A drone's tail control surface swings on two fixed steel pins, one at each end, and each needs a bearing. The pin is 4 mm in diameter and stands 10 mm out of a fixed face. The surface's nose is a carbon tube, 12 mm outside and 10 mm inside, and its end stops 1.5 mm short of that face. The bearing sits in the tube and must also keep the surface from sliding along the pins. It turns ±25° at up to 300°/s, with about 35 N across the pin, in rain, dust and exhaust oil, and nobody will grease it. Each aircraft takes four, which makes 160 a year.

Nobody greases it, so the bearing should slide dry on steel and not corrode. Acetal does both, and a part this small is quickly turned from rod.

The body is 10.09 mm across and 12 mm long. It presses into the 10 mm tube with a light interference of 0.09 mm. That pulls the carbon with 50 to 100 MPa round the bore, which a tube with wrapped fibres bears. A pultruded one, with all its fibres lengthwise, can split at about 50 MPa, so the tube must be a wrapped one. A flange of 11.5 mm stays just inside the tube's outside diameter, clear of the airflow. It is 1.3 mm thick in a 1.5 mm gap. That leaves 0.2 mm at each end, so the surface turns freely but can hardly slide.

The bore is reamed to 4.1 mm, 0.1 over the pin, after the bush is pressed into the tube. Pressing closes the bore by 0.05 to 0.08 mm, and a bush reamed only before that could bind on the pin. The pin engages for 9.8 mm, so 35 N gives 35 / (4 × 9.8) = 0.9 MPa, which is low for acetal.

The model, in CadQuery:

```python
"""Ruddervator bush. Z runs into the tube from its end; the fixed face lies at Z = -1.5."""

import cadquery as cq

tube = 12
END_GAP = 1.5
PIVOT_D = 4
lead = 0.3  # lead-in chamfer on each exposed corner

flange = (
    cq.Workplane("XY", origin=(0, 0, 0.2 - END_GAP))
    .circle((tube - 0.5) / 2)
    .extrude(END_GAP - 0.2)
    .edges("%CIRCLE")
    .chamfer(lead)
)

spigot = (
    cq.Workplane("XY")
    .circle((tube - 1.91) / 2)
    .extrude(12)
    .faces(">Z")
    .edges()
    .chamfer(lead)
)

bush = (
    flange.union(spigot)
    .faces(">Z")
    .workplane(origin=(0, 0, 0))
    .hole(PIVOT_D + 0.1)
    .edges("%CIRCLE")
    .edges(cq.selectors.RadiusNthSelector(0))
    .chamfer(lead)
)

result = bush
```
